- Seals the joint between a sweeper's dust drawer and the steel bulkhead in front of it, so that the fan's suction draws through the roller chamber.
- The bulkhead has an opening 354 wide and 226 high, corner radius 13. The part surrounds it on the drawer's side.
- The drawer's front wall closes parallel to the bulkhead and stops 7 from it. Its flat face is 374 wide, centred on the opening, and reaches at least 13 past it above and below.
- A collar round the drawer's mouth stands about 7 out of that wall, through the part, and clears the top and side edges of the opening by about 2.5.
- The drawer comes straight at the part, and is shut by hand with a latch. This joint may push back with no more than 60 N.
- Fine dust; opened daily.
- 1,000 a year.

The limit here is the latch, not the leak: a firm rubber profile round more than a metre of joint would push the drawer open. I use soft foam, bonded to the bulkhead.

The frame is 10 wide all round, 374 by 246 outside. That is as wide as the drawer's flat face allows at the sides, before its rounded corners begin. The inside follows the opening exactly, so no steel edge is left to collect dust.

It is 10 thick and is squeezed to 7, which leaves it some travel if bulkhead or drawer are out of true. At about 4 kPa for such a squeeze, 11,700 mm² push with 47 N.

A steel-rule die cuts it in one piece. A strip laid round the opening would need a butt joint, and that is where it would leak first.

The model, in CadQuery:

```python
"""Mouth seal. It stands on the bulkhead's face, z = 0, toward the drawer. y points up; the origin is midway across the opening and 39 above its top edge."""

import cadquery as cq

WALL = 3
MOUTH_Z = (225, 297)
HATCH_Z = 76
MOUTH_HALF = 172
HOPPER_Z = (56, 341)
MOUTH_SEAL_T = 10
SEAL_W = 10


def hatch(thickness, margin=0):
    """The opening in the bulkhead: the drawer's mouth stands in its top and the drawer's front wall shuts the rest. The roller is changed through it."""
    bottom = HATCH_Z - HOPPER_Z[1]
    top = MOUTH_Z[1] + WALL + 2 - HOPPER_Z[1]
    return (
        cq.Workplane("XY", origin=(0, (bottom + top) / 2, 0))
        .rect(2 * (MOUTH_HALF + WALL + 2 + margin), top - bottom + 2 * margin)
        .extrude(thickness)
        .edges("|Z")
        .fillet(13 + margin)
    )


thickness = MOUTH_SEAL_T

seal = hatch(thickness, SEAL_W).cut(hatch(thickness))

result = seal
```
